This seal closes the dirty-water tank of a floor scrubber against 11 kPa of suction, and its lid is opened and shut every working day; 400 a year. It sits between the flat lid and the rim of the tank's neck, which is 284 x 168 mm outside with 40 mm corners. The rim's outer edge is rounded to 6 mm. Measured inward from the neck's outside, a debris basket's flange begins at 16 mm and a notch for its key at 15.5 mm. The lid's knobs are turned by hand until the gap between lid and rim is 8 mm; no stop holds the lid there. The moulded rim isn't perfectly flat, and the seal meets dirt and detergent.

A moulded rim needs a seal that forgives waviness at low force, since hand knobs close it. Closed-cell EPDM sponge does this and soaks up no water. At 12 mm thick it is squeezed by 4 mm, a third of its height, in the 8 mm gap. That is with the suction off. Only the sponge holds the lid up, and 11 kPa on the 0.039 m² within the ring's middle line presses the lid down with about 430 N, or 60 kPa on the ring's 7000 mm². This first relieves the knobs; a sponge that pushes back with less than 60 kPa at 8 mm lets the lid sink away from them, and is squeezed further. The grade ordered must still stand at least 6 mm high under 60 kPa, since sponge squeezed by more than half takes a set.

The ring runs from 5 to 14 mm inside the neck's outline, which makes it 274 x 158 mm outside and 9 mm wide. Outward it ends 1 mm past the start of the rim's rounding, where the rim has dropped by less than 0.1 mm. Inward it keeps 1.5 mm from the key's notch and 2 mm from the basket's flange, so neither lifts it. The corners follow the neck, at 35 mm outside and 26 mm inside, so the width is even all round.

It is one flat piece cut on a steel-rule die, a cheap tool for 400 a year. It is bonded to the lid, so the suction can't draw it inward and it comes away when the lid is lifted.

The part in build123d (millimetres):

```python
"""Hatch gasket."""

from functools import cache
from build123d import *

CUT = Mode.SUBTRACT
HATCH = (284, 168)
HATCH_X = -62
HATCH_R = 40
HATCH_GASKET = (5, 14)
GASKET = (116, 134, 12)


def outline(points, radius=0):
    """A face within the points, its corners rounded by radius."""
    area = sum(a[0] * b[1] - b[0] * a[1] for a, b in zip(points, [*points[1:], points[0]]))
    face = Face(Wire.make_polygon(points if area > 0 else points[::-1]))
    return face.fillet_2d(radius, face.vertices()) if radius else face


def oblong(width, height, radius=0, at=(0, 0)):
    return outline([(at[0] + i * width / 2, at[1] + j * height / 2) for i, j in ((-1, -1), (1, -1), (1, 1), (-1, 1))], radius)


def pad(face, start, end, plane=Plane.XY, mode=Mode.ADD):
    """Extrudes a face on a plane from start to end along its normal."""
    extrude(plane.offset(start) * face, amount=end - start, dir=plane.z_dir, mode=mode)


def hatch(more=0):
    """The plan of the dirty-water tank's neck. The origin is the tank's middle; the neck's own middle lies at x = HATCH_X."""
    return oblong(HATCH[0] + 2 * more, HATCH[1] + 2 * more, HATCH_R + more, (HATCH_X, 0))


@cache
def make_hatch_gasket():
    with BuildPart() as part:
        pad(hatch(-HATCH_GASKET[0]), 0, GASKET[2])
        pad(hatch(-HATCH_GASKET[1]), 0, GASKET[2], mode=CUT)
    return part.part


result = make_hatch_gasket()
```
